Two latches hold a 0.4 kg device on a 35 mm rail. Each slides on a plastic seat at the device's back. Sizes are in mm from the seat's middle (x), the rail's face (y, forward) and the device's foot (z, up).

- The rail's lower edge is at z 27.7; its lip fills y 0 to −1. Reach at least 1.5 behind it, and clear it when pulled 3.3 down.
- Pushing the device on must move the latch aside.
- Seat flanges, out to x ±7.8 and y −4 to −2 at their thickest, run over z 3.8 to 12.2 and 18.2 to 25.6. The 2 mm space in front of the upper pair ends at z 25. In front of the lower pair, stops as wide as the flanges fill it from z 11 to 12.2.
- A Ø4 spring stands on z 7 at y −2.3 and pushes up with 5.6 N at rest, 12 N pulled; it goes in last. Its channel in the seat is 5.4 wide, between ribs that reach back to y −4. A heel at the channel's foot, out to x ±6.5, reaches back to y −4.6 over z 3.3 to 7.
- A 4 mm screwdriver pulls from below with 60 N.
- Stay within x ±9 and in front of y −7.
- 200,000 a year.

Thin steel gives catches that fit behind a rail lip and still take a screwdriver, so the latch is a channel of 0.8 mm DC01, stamped in a progressive die and zinc plated.

The channel is 17.6 wide. Its side walls end in two noses with 40° ramps, which turn the push onto the rail into a downward stroke. Shoulders below the noses rest on the rail's edge 0.6 below the top of the stroke. There the rounded tips reach 1.9 behind the lip; pulled down 3.3, they clear it by 0.75.

Four lips, each 2.4 long, run in front of the seat's flanges. With the latch 7 low they pass the gaps between the flanges, so it can be laid on and pushed up. Two lugs, then pinched in by 45°, meet the stops in front of the lower flanges after 3.3 and keep it on.

A tab bent from the web takes the spring, which is squeezed in through a 4.6 wide slot. The eye at the bottom is 6.8 wide for the screwdriver.

The model, in CadQuery:

```python
"""Rail latch. Laid on below its stroke and pushed up, so that its four lips run under the seat's flanges. Two lugs, pinched in then, end the stroke."""

from math import cos, radians, sin, tan
import cadquery as cq

HEIGHT = 90
MIDDLE = HEIGHT / 2
PLAY = 0.2
FIT = 0.1
BACK = -5.5
RECESS = 35.4
RECESS_LOW = MIDDLE - RECESS / 2
RAIL_SLOT = 1.2
SEAT_TOP = -4
CROSS_RIB_Z = (18.2, 19.3)
PAD_Z = (3.8, 12.2)
POCKET_TOP = 25
LATCH_T, LATCH_R = 0.8, 0.4
LATCH_HALF, LATCH_Z, LATCH_SAG = 8.8, (4.5, 26.8), 0.35
LATCH_EDGE = -2.2
NOSE_TIP = 30.7
NOSE_RAMP = 40  # degrees from the way onto the rail
SKID_Y, SKID_Z = -0.15, (POCKET_TOP + LATCH_T, RECESS_LOW + 1)  # keeps the latch from cocking; the spring presses its top on the rail's edge
LIP_L, LIP_X = 2.4, 6.7
LATCH_FITTING = POCKET_TOP - CROSS_RIB_Z[0] + PLAY  # so far down, the lips pass the gaps of the seat
LIP_Z = (PAD_Z[0] - PLAY + LATCH_FITTING - LIP_L, POCKET_TOP - LIP_L)
LATCH_STROKE = 3.3
LUG_Z, LUG_W, LUG_L, LUG_TURN = PAD_Z[1] + LATCH_STROKE, 1.6, 2, 45
OPENING_HALF, OPENING_Z = 6, (17.1, 24.7)  # its reliefs reach the start of the tab's bend
TAB_HALF, TAB_Z, TAB_SHOULDER = 4.6, 18.3, SEAT_TOP - PLAY
TONGUE_HALF, TONGUE_END = 2.4, -0.4
SLOT_W, SLOT_Z = 4.6, (9.5, 16.3)  # ends one thickness short of the tab's bend
EYE_HALF, EYE_Z = 5.8, 0.2
EYE_HOLE_HALF, EYE_HOLE_Z = 3.4, (1.7, 4.2)
EYE_ARCH_HALF, EYE_ARCH_Z = 1.8, 5.8


def outline(corners):
    """A polygon; a third number at a corner is its radius."""
    points = [corner[:2] for corner in corners]
    sketch = cq.Sketch().polygon([*points, points[0]])
    for u, v, r in [corner for corner in corners if len(corner) == 3]:
        sketch = sketch.reset().vertices(cq.selectors.NearestToPointSelector((u, v, 0))).fillet(r)
    return sketch.reset()


def mirrored(half):
    """The corners of an outline that is symmetric about u = 0."""
    return half + [(-u, *rest) for u, *rest in reversed(half)]


def level(z):
    """The plane of a sketch in x and y."""
    return cq.Workplane("XY", origin=(0, 0, z))


def side(x):
    """The plane of a sketch in y and z."""
    return cq.Workplane("YZ", origin=(x, 0, 0))


def rear(y):
    """The plane of a sketch in x and z; it extrudes toward the back."""
    return cq.Workplane("XZ", origin=(0, y, 0))


LATCH_BEND = LATCH_T + LATCH_R
WEB_HALF, BEND_Y = LATCH_HALF - LATCH_BEND, BACK + LATCH_BEND
NOSE_ROOT = NOSE_TIP + (BEND_Y + RAIL_SLOT) * tan(radians(NOSE_RAMP))
LATCH_NOSE = [
    (BEND_Y, SKID_Z[0]), (SKID_Y, SKID_Z[0], LATCH_R), (SKID_Y, SKID_Z[1], LATCH_R), (-RAIL_SLOT, SKID_Z[1]),
    (-RAIL_SLOT, NOSE_TIP, LATCH_R), (BEND_Y, NOSE_ROOT)]
LATCH_EYE = mirrored([(EYE_HALF, EYE_Z, 0.8), (EYE_HALF, LATCH_Z[0], 0.5), (WEB_HALF, LATCH_Z[0]), (WEB_HALF, LATCH_Z[0] + 1)])
LATCH_BROW = [(0, LATCH_Z[1] - LATCH_SAG, 40), *mirrored([(WEB_HALF, LATCH_Z[1]), (WEB_HALF, NOSE_TIP)])]
LATCH_SLOT = mirrored([(SLOT_W / 2, SLOT_Z[0], SLOT_W / 2 - FIT), (SLOT_W / 2, SLOT_Z[1], 0.8)])
LATCH_EYE_HOLE = mirrored([
    (EYE_HOLE_HALF, EYE_HOLE_Z[0], 0.5), (EYE_HOLE_HALF, EYE_HOLE_Z[1], 0.5), (EYE_ARCH_HALF, EYE_HOLE_Z[1], 0.4), (EYE_ARCH_HALF - 0.5, EYE_ARCH_Z, 1.5)])
LATCH_OPENING = mirrored([(OPENING_HALF, OPENING_Z[0], LATCH_R), (OPENING_HALF, OPENING_Z[1], LATCH_R)])
pinched = True

# inner faces of the web and of the walls, outer face of the lips
web, wall = BACK + LATCH_T, LATCH_HALF - LATCH_T
lip_y = LATCH_EDGE + LATCH_BEND

latch = level(LATCH_Z[0]).placeSketch(outline(mirrored([
    (wall, web, LATCH_R), (wall, LATCH_EDGE), (LATCH_HALF, LATCH_EDGE), (LATCH_HALF, BACK, LATCH_BEND)
]))).extrude(NOSE_ROOT - LATCH_Z[0])

# the ramps of the noses run out round the bends
sections = []
for turn in (0, 30, 60, 90):
    z = LATCH_Z[1] + (NOSE_ROOT - LATCH_Z[1]) * turn / 90
    out = cq.Vector(sin(radians(turn)), -cos(radians(turn)), 0)
    sections.append(cq.Wire.makePolygon(
        [cq.Vector(WEB_HALF, BEND_Y, z + v) + out * u
         for u, v in ((LATCH_R / 2, 0), (2 * LATCH_BEND, 0), (2 * LATCH_BEND, 2), (LATCH_R / 2, 2))],
        close=True))
ramp = cq.Workplane(obj=cq.Solid.makeLoft(sections))
latch = latch.cut(ramp).cut(ramp.mirror("YZ"))

for x in (-LATCH_HALF, wall):
    latch = latch.union(side(x).placeSketch(outline(LATCH_NOSE)).extrude(LATCH_T))

# lips
for z in LIP_Z:
    lip = level(z).placeSketch(outline([
        (LATCH_HALF, LATCH_EDGE - 1), (LATCH_HALF, lip_y, LATCH_BEND), (LIP_X, lip_y),
        (LIP_X, lip_y - LATCH_T), (wall, lip_y - LATCH_T, LATCH_R), (wall, LATCH_EDGE - 1)
    ])).extrude(LIP_L)
    latch = latch.union(lip).union(lip.mirror("YZ"))

# lugs
lug = cq.Workplane("XY", origin=(WEB_HALF, LATCH_EDGE, LUG_Z))
if pinched:
    turn = radians(LUG_TURN)
    c, s = cos(turn), sin(turn)
    straight = LUG_L - (LATCH_R + LATCH_T / 2) * turn
    lug = (
        lug.moveTo(LATCH_BEND, 0)
        .threePointArc((LATCH_BEND * cos(turn / 2), LATCH_BEND * sin(turn / 2)), (LATCH_BEND * c, LATCH_BEND * s))
        .line(-straight * s, straight * c)
        .line(-LATCH_T * c, -LATCH_T * s)
        .line(straight * s, -straight * c)
        .threePointArc((LATCH_R * cos(turn / 2), LATCH_R * sin(turn / 2)), (LATCH_R, 0))
        .close()
        .extrude(LUG_W)
    )
else:
    lug = lug.moveTo(LATCH_R, 0).rect(LATCH_T, LUG_L, centered=False).extrude(LUG_W)
latch = latch.union(lug).union(lug.mirror("YZ"))

latch = latch.union(rear(web).placeSketch(outline(LATCH_EYE)).extrude(LATCH_T))
for corners in (LATCH_OPENING, LATCH_SLOT, LATCH_EYE_HOLE, LATCH_BROW):
    latch = latch.cut(rear(web).placeSketch(outline(corners)).extrude(LATCH_T))

# spring tab: its shoulders ride on the ribs, its tongue runs in the channel
tab = side(0).placeSketch(outline([
    (BACK, OPENING_Z[0] - PLAY), (BACK, TAB_Z, LATCH_BEND), (TAB_SHOULDER, TAB_Z),
    (TAB_SHOULDER, TAB_Z - LATCH_T), (web, TAB_Z - LATCH_T, LATCH_R), (web, OPENING_Z[0] - PLAY)
])).extrude(TAB_HALF, both=True)
tongue = level(TAB_Z).placeSketch(outline(mirrored([
    (TONGUE_HALF, TAB_SHOULDER), (TONGUE_HALF, TONGUE_END, 0.8)
]))).extrude(-LATCH_T)
latch = latch.union(tab).union(tongue)

result = latch
```
